Each rack server needs two covers, 100,000 a year, one over each steel ear that is screwed to the rack, and each also carries a push button pressed with up to 30 N. Measured from the rack post's face, the server's side wall and mid-height, the ear is a 2 mm plate in front of the post, 82 mm high and 21.8 mm wide, with M3 threads in collars 5 mm across and 1 mm high at 15 mm from the wall, 34.5 mm above and below the middle; on the same line lie rack screws at ±22.2 mm, to be reached from the front, and at the middle the button, with an 8 mm thread and a flange 10 mm wide and 1 mm thick. A trim strip's end lug, 1.9 mm high, enters 3 mm past the wall at 39.2 mm above the middle, up to 6.8 mm forward; the cover may be 23.8 mm wide, 88 mm high and 35 mm deep.

The cover is a hollow shell of flame-retardant PC-ABS, moulded with its open side to the rear. Its walls are 1.8 mm and its main front 2.2 mm. The outside is 28 mm deep, stepping back to 15 mm beside the server's wall.

Pockets for the strip's lug sit at both top and bottom. The cover is therefore symmetrical about mid-height, and turned over it fits the other ear: one shape serves both sides.

Two bosses, 10 mm across, run from the front to the ear and pass a push on the button to the steel. Each has a deep well for the M3 screw, with a 3.2 mm floor for its head. The floor is recessed by 1.2 mm at the back, which clears the collar.

Holes of 11 mm let rack screws with heads up to 10 mm, such as M6 socket head cap screws, be driven with the cover on. An M6 pan head is 12 mm across and does not pass. The button's flange sinks 1 mm into the front and leaves 1.2 mm of wall for its nut to clamp.

The part in FreeCAD (millimetres):

```python
"""Ear cover."""

import math

import FreeCAD as App
import Part
from FreeCAD import Vector

T = 1.0  # sheet
HEIGHT = 86.1
MID = HEIGHT / 2
WALL = 216.5
SIDES = (1, -1)
DRAFT = 0.6
M3_HOLE = 3.4
EAR_SPAN, RACK_HOLES, RACK_U = 482.6, 465.1, 44.45
EAR_Y = WALL + T
EAR_W, EAR_DEPTH, EAR_STEP, EAR_T = EAR_SPAN / 2 - EAR_Y, 28, (15, 6), 2
EAR_AXIS = RACK_HOLES / 2 - EAR_Y
EAR_SCREWS = (-34.5, 34.5)
EAR_FLOOR = 3.2
GUIDE_DIMPLE = 2.9  # a gap inside the server, which helps to set the height of the strip's lug
BAY_H = MID - GUIDE_DIMPLE - 2 * T  # from the middle to 1 mm below the strip's lug


def rounds(x, points, d, length, taper=0):
    """Cylinders or cones from x towards +X, at (y, z) points."""
    r = d / 2
    axis = Vector(1, 0, 0)
    if taper:
        end = r - length * math.tan(math.radians(taper))
        return [Part.makeCone(r, end, length, Vector(x, y, z), axis) for y, z in points]
    return [Part.makeCylinder(r, length, Vector(x, y, z), axis) for y, z in points]


def drafted(u, v, depth):
    """A moulded block or pocket, largest on the plane."""
    (y0, y1), (z0, z1) = sorted(u), sorted(v)
    inset = depth * math.tan(math.radians(DRAFT))
    wedge = Part.makeWedge(
        y0, 0, z0, z0 + inset, y0 + inset,
        y1, depth, z1, z1 - inset, y1 - inset,
    )
    # the wedge narrows along +Y; turn it to narrow along -X
    return wedge.rotated(Vector(0, 0, 0), Vector(0, 0, 1), 90)


wall, half = 1.8, (-MID, MID)
inside = (wall - MID, MID - wall)
cover = drafted((0, EAR_W), half, EAR_STEP[0])
cover = cover.fuse(drafted((EAR_STEP[1], EAR_W), half, EAR_DEPTH))
cover = cover.cut(drafted((wall, EAR_W - wall), inside, EAR_STEP[0] - wall))
cover = cover.cut(drafted((EAR_STEP[1] + wall, EAR_W - wall), inside, EAR_DEPTH - 2.2))
cover = cover.cut(drafted((-2, 4), inside, EAR_T + 0.1))  # the bracket passes here
for s in SIDES:  # pockets for the bezel strip's ends
    cover = cover.cut(drafted((-2, 4), (s * (BAY_H + T - 0.2), s * inside[1]), 7))

wells, front = [(EAR_AXIS, z) for z in EAR_SCREWS], -EAR_DEPTH
rack_screws = [(EAR_AXIS, s * RACK_U / 2) for s in SIDES]
cover = cover.fuse(rounds(front, wells, 10, EAR_DEPTH - EAR_T, DRAFT))
cover = cover.cut(rounds(front, wells, 7.2, EAR_DEPTH - EAR_T - EAR_FLOOR, DRAFT))
cover = cover.cut(rounds(-EAR_T - 1.2, wells, 5.4, 1.2))  # over the bracket's collars
cover = cover.cut(rounds(front, wells, M3_HOLE, EAR_DEPTH))
cover = cover.cut(rounds(front, rack_screws, 11, 2.2))  # for the rack screws
cover = cover.cut(rounds(front, [(EAR_AXIS, 0)], 8.2, 2.2))
cover = cover.cut(rounds(front, [(EAR_AXIS, 0)], 10.4, 1))

result = cover.removeSplitter()
Part.show(result)
```
